- Left foot of a wheeled conveyor stand. It carries one column in its middle and a castor near each end.
- Datum: the column's axis, at the level where the castors seat. y runs along the foot.
- Column: its 72 × 24 mm end face stands 60 mm up, long side along y. It has M8 threads at y = ±14 mm for screws from below, with 13 mm heads.
- Castors: 44 mm plates seat at height 0, at y = ±270 mm; the wheels can trail 38 mm further out. Their M10 stems enter threaded steel bushes, 18.9 mm in diameter and 28 mm long, flush with the underside.
- Crossbar to the other foot: mild steel, 40 mm wide and 30 mm high. It meets the inner face 15 mm from the axis, centred at y = 0, 30 mm up.
- Load: 1,500 N at the middle, when the laden machine leans onto this foot.
- Oily, wet workshop floor.
- 100 a year.

The foot is a beam on two castors 540 mm apart, and its neighbours already set a height of 60 mm. A sawn rectangular steel tube, 60 × 30 × 4 mm, gives that height and can be welded to the crossbar and bushes.

- **Strength:** the weakest section is at the column screws. There 750 N × (270 + 38 − 14) mm = 220 N m, on about 6,000 mm³, gives 37 MPa. S235 yields at 235.
- **Column screws:** the top wall has 9 mm holes and the bottom wall 13.5 mm holes. The heads pass through the bottom and bear inside the top wall, so tightening them does not squeeze the tube.
- **Castor bushes:** 19 mm holes at y = ±270 mm go through the bottom wall only.
- **Length:** the castor plates reach y = 292 mm, so 600 mm of tube covers them.

The tube is powder-coated after welding, since a coating applied earlier would burn at the joints.

The model, in CadQuery:

```python
"""Left foot tube.

The origin is on the column's axis at the tube's mid-height, 30 mm above the level where the castors seat.
"""

import cadquery as cq

CLEAR = {4: 4.5, 5: 5.5, 6: 6.6, 8: 9, 10: 11, 16: 17.5}  # clearance holes
HEAD_ROOM = 13.5  # passes an M8 screw's head
CASTOR_Y = 270
FOOT_L = 600
FOOT_W = 30
FOOT_H = 60
TUBE_WALL, TUBE_R = 4, 6.5
BUSH_D = 19
LEFT_FOOT_HOLES = {CASTOR_Y: BUSH_D}
POST_CORE_Y = 14
SIDES = (1, -1)  # both ways along the foot


def box_section(w, h, length):
    outer = cq.Workplane("XY").box(w, length, h).edges("|Y").fillet(TUBE_R)
    inner = (
        cq.Workplane("XY")
        .box(w - 2 * TUBE_WALL, length, h - 2 * TUBE_WALL)
        .edges("|Y")
        .fillet(TUBE_R - TUBE_WALL)
    )
    return outer.cut(inner)


holes = LEFT_FOOT_HOLES

tube = box_section(FOOT_W, FOOT_H, FOOT_L)
for y, d in holes.items():
    tube = tube.cut(
        cq.Workplane("XY")
        .pushPoints([(0, e * y) for e in SIDES])
        .circle(d / 2)
        .extrude(-FOOT_H)
    )

post_points = [(0, e * POST_CORE_Y) for e in SIDES]
tube = tube.cut(
    cq.Workplane("XY").pushPoints(post_points).circle(CLEAR[8] / 2).extrude(FOOT_H)
)
# the post screws go in from below
tube = tube.cut(
    cq.Workplane("XY").pushPoints(post_points).circle(HEAD_ROOM / 2).extrude(-FOOT_H)
)

result = tube
```
